- A sheet cover over a vertical drive is split into two halves by an upright seam. This part closes the rear of one half and carries a box-shaped hood for the motor.
- Datum: the seam line at the cover's top.
- The half cover is a bent shell of 1.5 mm steel, 112 mm wide from the seam and 226 mm high, with a 10 mm outside radius at its top corner.
- The hood's half is 97 mm wide from the seam and 164 mm high, of the same sheet. Its bottom is level with the shell's.
- The cover slides on from the rear over the motor. Plugs reach 62 mm from the seam, and cables run further out, to about 89 mm.
- Both halves need a visible gap of 1.5 mm at the seam.
- No load; painted; 240 a year.

The plate must close the shell, yet let the whole motor through when the cover slides on. So most of it is an opening: 91 mm wide from the seam and 158 mm high, open at the bottom. That passes the plugs and the cables.

The hood is 97 × 164 mm, so a 6 mm land remains behind its top and its side. The hood's edge stands on this land for welding, and small errors of the bent hood don't show as gaps. What is left of the plate is an L, 68 mm high across the top and 21 mm wide down the side.

The outer edges follow the shell, with the same 10 mm corner. At the seam the plate stops 0.75 mm short, half of the gap. It is flat DC01, 1.5 mm like the shell, and the laser cuts the outline and the opening together.

The model, in CadQuery:

```python
"""Outer tower back."""

import cadquery as cq

X_GUIDE_HEIGHT = 40
STRIP_T = 5.5
X_PLATE_T = 20
X_PLATE_X = STRIP_T + X_GUIDE_HEIGHT
RIB_W = 50
RIB_TOP = 765.5
RIB_X = X_PLATE_X + X_PLATE_T + RIB_W / 2
TOP_BAR_T = 16
SHEET = 1.5
TOWER_COVER_AT = cq.Vector(176, -517, RIB_TOP + TOP_BAR_T + SHEET)  # the seam, at the top of the rear face
SEAM, COVER_R, TOWER_COVER_H = 1.5, 10, 226
OUTER_W = TOWER_COVER_AT.x - RIB_X + RIB_W / 2 + SHEET
HOOD_OUTER_W = 97
HOOD_H = 164
HOOD_LAND = 6

width = OUTER_W
hood_width = HOOD_OUTER_W

hood_opening = (
    cq.Workplane("XY", origin=(-(hood_width - HOOD_LAND), 0, -TOWER_COVER_H))
    .box(hood_width - HOOD_LAND, SHEET, HOOD_H - HOOD_LAND, centered=(False, True, False))
)

result = (
    cq.Workplane("XY", origin=(-width, 0, -TOWER_COVER_H))
    .box(width - SEAM / 2, SHEET, TOWER_COVER_H, centered=(False, True, False))
    .edges("|Y and <X and >Z")
    .fillet(COVER_R)
    .cut(hood_opening)
)
```
